A DNA gel is cast in this tray, run under buffer in a tank, then viewed in it over a UV table. Heights are from the tray's underside; x = 0 is its middle.

- Gel: 150 x 150 mm, 5 mm thick. Tape closes any open end during casting.
- Tank: a flat platform 121 mm long; side walls 157 mm apart there and 158 mm at the rim, 29 mm up. The walls are 3 mm thick.
- Each long rim has a notch at x = 0, 6 mm deep, 10 mm wide at its floor, with 35° flanks. Use it to centre the tray from 8 mm off.
- The lid's underside is at 36 mm.
- Six combs stand in rows 20 mm apart. Each hangs from a bar 156 mm long, 5 mm thick and 15 mm high, with teeth ending 15.5 mm below the bar. The teeth must stop 1 mm above the gel's floor.
- Wash at 60 °C. Yearly need: 3,000.

UV viewing calls for a UV-transmitting acrylic, and the slots and lugs suit injection moulding. The tray is an open-ended channel with a 3 mm floor and walls, 150 mm wide inside at the floor. Its end faces are flat for tape.

The comb bars rest on slot floors 16.5 mm above the gel's floor: 15.5 mm of blade plus the 1 mm gap. The slots are 15 mm deep, so a bar ends flush with the tray's top at 34.5 mm, 1.5 mm under the lid. They narrow from about 5.7 to 5.35 mm, which lets the bar in easily and holds it upright at the bottom. There are seven, one more than the combs need.

Lips reach out over the tank's rims, and a lug under each enters the notch. The lug is 10 mm wide at its foot with matching 35° flanks. It stops 0.4 mm above the notch floor, so the platform carries the tray.

CAD program (CadQuery, mm):

```python
"""Gel tray."""

from math import radians, tan
import cadquery as cq

DRAFT, RIB_DRAFT = 1, 0.6
SLOPE = tan(radians(DRAFT))
WALL = 3
ROOT_R = 0.8
TANK_W = 164
TANK_H = 58
ARCH_H = 26
NOTCH_L, NOTCH_DEPTH, NOTCH_FLANK = 10, 6, 35  # a flared notch in each long rim
FOOT_H = 3
GEL_L, GEL_W, TRAY_H = 150, 150, 34.5
TRAY_LIP_H, TRAY_R = 3.5, 1
LUG_Y, LUG_PLAY = 81, 0.4
SLOTS, SLOT_PITCH, SLOT_W, SLOT_DEPTH = 7, 20, 5.4, 15
RIM_Z = FOOT_H + TANK_H
TRAY_Z = FOOT_H + ARCH_H + WALL


def facing_down(z):
    return cq.Workplane(cq.Plane(origin=(0, 0, z), xDir=(1, 0, 0), normal=(0, 0, -1)))


def wedge(z0, z1):
    """The section of the rim's notches and the tray's lugs, right across the tank."""
    half = NOTCH_L / 2 + (z1 - z0) / tan(radians(NOTCH_FLANK))
    return (
        cq.Workplane("XZ")
        .polyline([(-NOTCH_L / 2, z0), (NOTCH_L / 2, z0), (half, z1), (-half, z1)])
        .close()
        .extrude(TANK_W, both=True)
    )


def tray_form():
    """The tray's outside: a block with a lip that reaches over each rim of the tank, and under it a lug for the rim's notch."""
    base, neck = GEL_W / 2 + WALL, TRAY_H - TRAY_LIP_H
    half = [(base, 0), (base + neck * SLOPE, neck), (TANK_W / 2 - TRAY_LIP_H * SLOPE, neck), (TANK_W / 2, TRAY_H)]
    ends = facing_down(TRAY_H).rect(GEL_L + TRAY_H * SLOPE, 2 * TANK_W).extrude(TRAY_H, taper=DRAFT)
    form = (
        cq.Workplane("YZ")
        .polyline(half + [(-y, z) for y, z in reversed(half)])
        .close()
        .extrude(GEL_L, both=True)
        .intersect(ends)
        .faces("<Z")
        .edges("|X")
        .fillet(TRAY_R)
    )
    lugs = (
        facing_down(neck)
        .rect(GEL_L, 2 * LUG_Y)
        .extrude(neck, taper=DRAFT)
        .intersect(wedge(RIM_Z - NOTCH_DEPTH + LUG_PLAY - TRAY_Z, neck))
    )
    return form.union(lugs)


cavity = (
    facing_down(TRAY_H)
    .rect(2 * GEL_L, GEL_W + 2 * (TRAY_H - WALL) * SLOPE)
    .extrude(TRAY_H - WALL, taper=DRAFT)
)
slots = (
    facing_down(TRAY_H)
    .rarray(SLOT_PITCH, 1, SLOTS, 1)
    .rect(SLOT_W + SLOT_DEPTH * SLOPE, 2 * TANK_W)
    .extrude(SLOT_DEPTH, taper=RIB_DRAFT)
)

result = (
    tray_form()
    .cut(cavity)
    .faces(cq.selectors.NearestToPointSelector((0, 0, WALL)))
    .edges("|X")
    .fillet(ROOT_R)
    .cut(slots)
)
```
